A carbide wheel, 6 mm in diameter and 1.5 mm thick, scores the tile; this stem carries it on a hardened pin, 2 mm in diameter and 5 mm long. The stem slides in a socket in the cutter's head, a 10.1 mm hole with a flat 3.55 mm from its axis and three blunt V-shaped keys, at the front and on both sides. A lever's hard cup point presses on the stem's flat side to lock it with the wheel anywhere from 55 to 75 mm below the head's pivot, level with which the point acts. Scoring loads the wheel with 300 N while the stem leans at changing angles, and only the wheel may touch the glaze. Water and grit get everywhere. The yearly number is 30,000, plus spares.

The stem must resist the cup point and hold a small axle firmly, so it is heat-treated 42CrMo4 bar, 10 mm in diameter and zinc plated. A flat 3.5 mm from the axis and three 60 degree grooves run from its top down into the tapered end. They fit the socket, stop the stem turning and let it lock at any height. It reaches 78.5 mm above the axle, so the clamp still has metal to press on at the lowest setting.

The lower end tapers to a fork with a 1.6 mm slot, which leaves the wheel 0.05 mm a side. The fork's tip is rounded to 2.2 mm about the axle. The wheel's radius is 3 mm, so the steel clears the glaze by 0.8 mm however the stem leans. The axle slips into a reamed hole, and the cheeks are staked over both its ends.

The model, in OpenSCAD:

```openscad
// Scoring stem. The axle slips into its reamed hole, and both cheeks are staked over its ends.

$fn = 96;

STEM_D = 10;
TIP_D = 5.4;
TIP_Z = -2.4;
TAPER_Z = 16;
FORK_R = 2.2;
FORK_ANGLE = 15;  // the fork is round about the axle, so it clears the tile at any lean
STEM_L = 78.5;
STEM_FLAT = 3.5;
GROOVE_DEPTH = 1.8;
GROOVE_ANGLE = 60;
SLIT_W = 1.6;
SLIT_Z = 4.5;
AXLE_D = 2;
AXLE_L = 5;
STAKE_D = 1.6;

eps = 0.01;
r = STEM_D / 2;

function flare(height, angle) = height * tan(angle);

// A flat toward the lever and three V-grooves.
module flat_and_grooves() {
    bottom = r - GROOVE_DEPTH;
    half_width = flare(r, GROOVE_ANGLE / 2);
    translate([0, 0, -r])
        linear_extrude(STEM_L + r + eps) {
            for (angle = [-90, 0, 90])
                rotate(angle)
                    polygon([[bottom, 0], [bottom + r, -half_width], [bottom + r, half_width]]);
            translate([-STEM_FLAT - STEM_D, -STEM_D / 2])
                square(STEM_D);
        }
}

module body() {
    rotate_extrude()
        polygon([[0, TIP_Z], [TIP_D / 2, TIP_Z], [r, TAPER_Z], [r, STEM_L], [0, STEM_L]]);
}

module fork() {
    apex_z = -FORK_R / sin(FORK_ANGLE);
    wide = flare(STEM_L + r - apex_z, FORK_ANGLE);
    rotate([90, 0, 0])
        linear_extrude(2 * STEM_D, center = true)
            hull() {
                circle(FORK_R);
                polygon([[0, 0], [wide, STEM_L + r], [-wide, STEM_L + r]]);
            }
}

// The stem before its axle is fitted; the origin is the axle.
module stem_blank() {
    difference() {
        intersection() {
            body();
            fork();
        }
        flat_and_grooves();

        // slit
        translate([0, 0, SLIT_Z - STEM_D / 2])
            cube([STEM_D, SLIT_W, STEM_D], center = true);

        // axle hole
        rotate([90, 0, 0])
            cylinder(d = AXLE_D, h = STEM_D, center = true);
    }
}

module stake() {
    translate([0, -AXLE_L / 2, 0])
        rotate([90, 0, 0])
            linear_extrude(0.4)
                difference() {
                    circle(AXLE_D / 2 + 0.1);
                    circle(STAKE_D / 2);
                }
}

union() {
    stem_blank();
    stake();
    mirror([0, 1, 0]) stake();
}
```
